Driven by air alone, this finger is one of four at 90° round a food gripper's axis; 1,200 are needed a year. It hangs in a 4 mm plate, in a window 28 mm wide and 12.5 mm deep whose flat edge, the datum, is 22 mm from the axis; 1.5 mm up, the window widens by 2 mm all round, with a 13 mm wide notch 3 mm further inward, and a hub nozzle of 23.6 × 7.6 mm, centred 6.5 mm outward, fills it from above. A cupcake's rim, 35 mm across, lies 33 mm below the plate, with the next cake 30.5 mm outward of the datum; the finger must clear the cake when vented, press a 40 mm piece with 6.1 N at 40 mm down on 1 bar, carry 2.5 N, open at −0.3 bar, stand 80 °C washes and be changed by hand.

Silicone of 70 Shore A suits food and hot washing, and stretches enough to come off a moulding core through the narrow mouth.

Three folds outside and a 3 mm flat wall inside make it curl inward. Crests are 1.7 to 2 mm thick; 3.5 mm hoops in the troughs stop ballooning and keep the passage open under vacuum. It should press with 6.5 N, to be tested.

At 46.5 mm long it reaches 13.5 mm below the rim, and at 24 mm deep it stays clear of the next cake. The tip and two pads stand 2 mm proud, which leaves 2.5 mm to the cake when vented.

The root flange is 1.5 mm larger than the window all round. With its mouth pinched shut, its rubber section is about 310 mm² against the window's 330 mm², so it passes through. A lug keeps it from dropping into its step the wrong way round, and a bead seals the air.

CAD program (build123d, mm):

```python
"""Finger."""

import functools
import math
from bisect import bisect
from itertools import accumulate
from build123d import *

RECESS_DEPTH = 4
FIRST_FOLD, FOLD_PITCH = 7.5, 14
FOLDS = [FIRST_FOLD + k * FOLD_PITCH for k in range(3)]
TROUGHS = [s + FOLD_PITCH / 2 for s in FOLDS[:2]]
FOLD_WALL, FLAT_WALL, CAVITY_END = 1.5, 3, 37.5  # the folds bend, the flat wall doesn't stretch
NECK_WALL, HOOP_WALL, END_WALL = (2.5, 5), (3.5, 4), (2.5, 2)
FACE_R = 2.5
CAVITY_R, CAVITY_END_R = 4, 2
FINGER_ROWS = [
    (0, 14, 14, 12.5), (1.5, 14, 14.5, 13.5),  # neck
    (3.5, 14, 16, 17), (5.5, 14, 19.5, 22.5), (FOLDS[0], 14, 20.5, 24), (10, 14, 19.5, 22), (12.5, 14, 15, 16),  # first fold
    (TROUGHS[0], 14, 14, 14.5),
    (16.5, 14, 15, 16), (19, 14, 19.5, 21.5), (FOLDS[1], 14, 20.5, 23), (24, 14, 19.5, 21), (26.5, 14, 15, 15),  # second fold
    (TROUGHS[1], 14, 14, 13.5),
    (30.5, 14, 15, 14.5), (33, 14, 19, 18), (FOLDS[2], 14, 20, 19.5), (38, 14, 18.5, 17),  # third fold
    (40.5, 14, 15.5, 10.5), (43.5, 13, 13.5, 4), (46.5, 11.5, 11.5, -0.5),  # wedge
]
FINGER_LENGTH = FINGER_ROWS[-1][0]
FINGER_SECTIONS = 53
PAD_HIGH, PAD_WIDE, PAD_LONG, PAD_SLOPE, PAD_R, PAD_EDGE_R = 2, 23, 10, 45, 3.5, 1.2  # a pad on the flat wall opposite each of the upper folds
TIP_PAD = (29, 33)  # the flat wall rises to the pads' height between these, and stays so to the tip
COLLAR_WIDE, COLLAR_THICK, MOUTH_FLARE = 1.5, 2.5, 0.6  # root flange: with the mouth pinched shut it is no larger than its window
BEAD_R, BEAD_HIGH = 0.6, 0.5  # the air seal on the root flange, which the hub presses flat
LUG_WIDE, LUG_OUT = 12, 3  # on the flange's inner side: a finger that faces outward won't drop into its step
RETAINER_THICK = RECESS_DEPTH
NECK_LONG = RETAINER_THICK - COLLAR_THICK


def d_section(face, back, near, far, face_r, back_r):
    """A finger's section: flat at x = near, rounded at x = far; face and back are the half widths there."""
    with BuildSketch() as section:
        Polygon((near, -face), (far, -back), (far, back), (near, face), align=None)
        fillet(section.vertices().group_by(Axis.X)[0], face_r)
        fillet(section.vertices().group_by(Axis.X)[-1], back_r)
    return section.sketch


def neck_section(grown=0):
    """The finger's neck, grown all round."""
    _, half, _, depth = FINGER_ROWS[0]
    return d_section(half + grown, half + grown, -grown, depth + grown, FACE_R + grown, depth / 2 + grown)


def collar_section(grown=0):
    """The root flange with its lug, grown all round."""
    with BuildSketch() as section:
        add(neck_section(COLLAR_WIDE + grown))
        with Locations((-COLLAR_WIDE, 0)):
            SlotOverall(LUG_WIDE + 2 * grown, 2 * (LUG_OUT + grown), rotation=90)
    return section.sketch


def finger_row(s):
    """Half widths and depth at s, on smooth curves through the rows."""
    rows = FINGER_ROWS
    rates = [[(v - u) / (b[0] - a[0]) for u, v in zip(a, b)] for a, b in zip(rows, rows[1:])]
    slopes = [rates[0], *([2 * p * q / (p + q) if p * q > 0 else 0 for p, q in zip(a, b)] for a, b in zip(rates, rates[1:])), rates[-1]]
    s = min(max(s, 0), FINGER_LENGTH)
    k = max(i for i in range(len(rows) - 1) if rows[i][0] <= s)
    step = rows[k + 1][0] - rows[k][0]
    t = (s - rows[k][0]) / step
    return [(1 + 2 * t) * (1 - t) ** 2 * a + t * (1 - t) ** 2 * step * p + t * t * (3 - 2 * t) * b + t * t * (t - 1) * step * q
            for a, b, p, q in zip(rows[k], rows[k + 1], slopes[k], slopes[k + 1])][1:]


def wall_at(s):
    """The folded wall: thin on the folds, swelling at the neck, in the troughs and at the tip."""
    swells = [(0, NECK_WALL), *[(at, HOOP_WALL) for at in TROUGHS], (CAVITY_END, END_WALL)]
    return FOLD_WALL + sum((wall - FOLD_WALL) * math.exp(-((s - at) / reach) ** 2) for at, (wall, reach) in swells)


def cavity_row(s):
    """The finger's row one wall further in, measured square to the folds."""
    turns = [math.radians(a) for a in range(-90, 91, 3)]
    near = [(finger_row(s + wall_at(s) * math.sin(a)), wall_at(s) * math.cos(a)) for a in turns]
    return [min(row[i] - wall for row, wall in near) for i in range(3)]


def even_stations(row, end):
    """Places from the root to end, at even steps along the folded back."""
    fine = [end * k / 800 for k in range(801)]
    back = [(s, row(s)[2]) for s in fine]
    run = [0, *accumulate(math.dist(a, b) for a, b in zip(back, back[1:]))]
    return [fine[bisect(run, run[-1] * k / (FINGER_SECTIONS - 1) - 0.001)] for k in range(FINGER_SECTIONS)]


def skin_sizes(s):
    face, back, far = finger_row(s)
    t = min(max((s - TIP_PAD[0]) / (TIP_PAD[1] - TIP_PAD[0]), 0), 1)
    near = -PAD_HIGH * t * t * (3 - 2 * t)
    return face, back, near, far, min(FACE_R, (far - near) / 4), (far - near) / 2


def cavity_sizes(s):
    """The corners are as round as the room allows, and so is the closed end."""
    face, back, far = cavity_row(s)
    end = CAVITY_END_R - math.sqrt(CAVITY_END_R ** 2 - (0.9 * max(s - CAVITY_END + CAVITY_END_R, 0)) ** 2)
    face, near = face - end, FLAT_WALL + end
    face_r = min(CAVITY_R, 0.45 * (far - near))
    lean = math.tan(math.pi / 4 + math.atan2(back - face, far - near) / 2)
    return face, back, near, far, face_r, min((far - wall_at(s)) / 2, (0.95 * math.hypot(far - near, back - face) - face_r / lean) / lean)


def mouth_section(grown=0):
    """The finger's air opening, grown all round."""
    face, back, near, far, face_r, back_r = cavity_sizes(0)
    return d_section(face + grown, back + grown, near - grown, far + grown, face_r + grown, back_r + grown)


def round_cord(d, path):
    """A round cord along a closed path."""
    with BuildPart() as ring:
        with BuildSketch(Plane(path @ 0, z_dir=path % 0)):
            Circle(d / 2)
        sweep(path=path)
    return ring.part


def grip_pad():
    """Stands on x = 0, toward -x."""
    with BuildPart() as pad:
        with BuildSketch(Plane.ZY) as foot:
            RectangleRounded(PAD_LONG, PAD_WIDE, PAD_R)
        extrude(amount=PAD_HIGH, taper=90 - PAD_SLOPE)
        fillet(pad.edges().group_by(Axis.X)[0], PAD_EDGE_R)
        extrude(foot.sketch, -FLAT_WALL / 2)
    return pad.part


@functools.cache
def finger_skin():
    with BuildPart() as skin:
        loft([Pos(0, 0, -s) * d_section(*skin_sizes(s)) for s in even_stations(finger_row, FINGER_LENGTH)])
        extrude(neck_section(), NECK_LONG)
        extrude(Pos(0, 0, NECK_LONG) * collar_section(), COLLAR_THICK)
        with Locations((0, 0, NECK_LONG + COLLAR_THICK + BEAD_HIGH - BEAD_R)):
            add(round_cord(2 * BEAD_R, neck_section(COLLAR_WIDE / 2).wire()))
        with Locations(*[(0, 0, -s) for s in FOLDS[:2]]):
            add(grip_pad())
    return skin.part


@functools.cache
def finger_cavity():
    with BuildPart() as cavity:
        loft([Pos(0, 0, -s) * d_section(*cavity_sizes(s)) for s in even_stations(cavity_row, CAVITY_END)])
        extrude(mouth_section(), NECK_LONG)
        loft([Pos(0, 0, NECK_LONG) * mouth_section(), Pos(0, 0, NECK_LONG + COLLAR_THICK) * mouth_section(MOUTH_FLARE)])
    return cavity.part


with BuildPart() as finger:
    add(finger_skin())
    add(finger_cavity(), mode=Mode.SUBTRACT)

result = finger.part
```
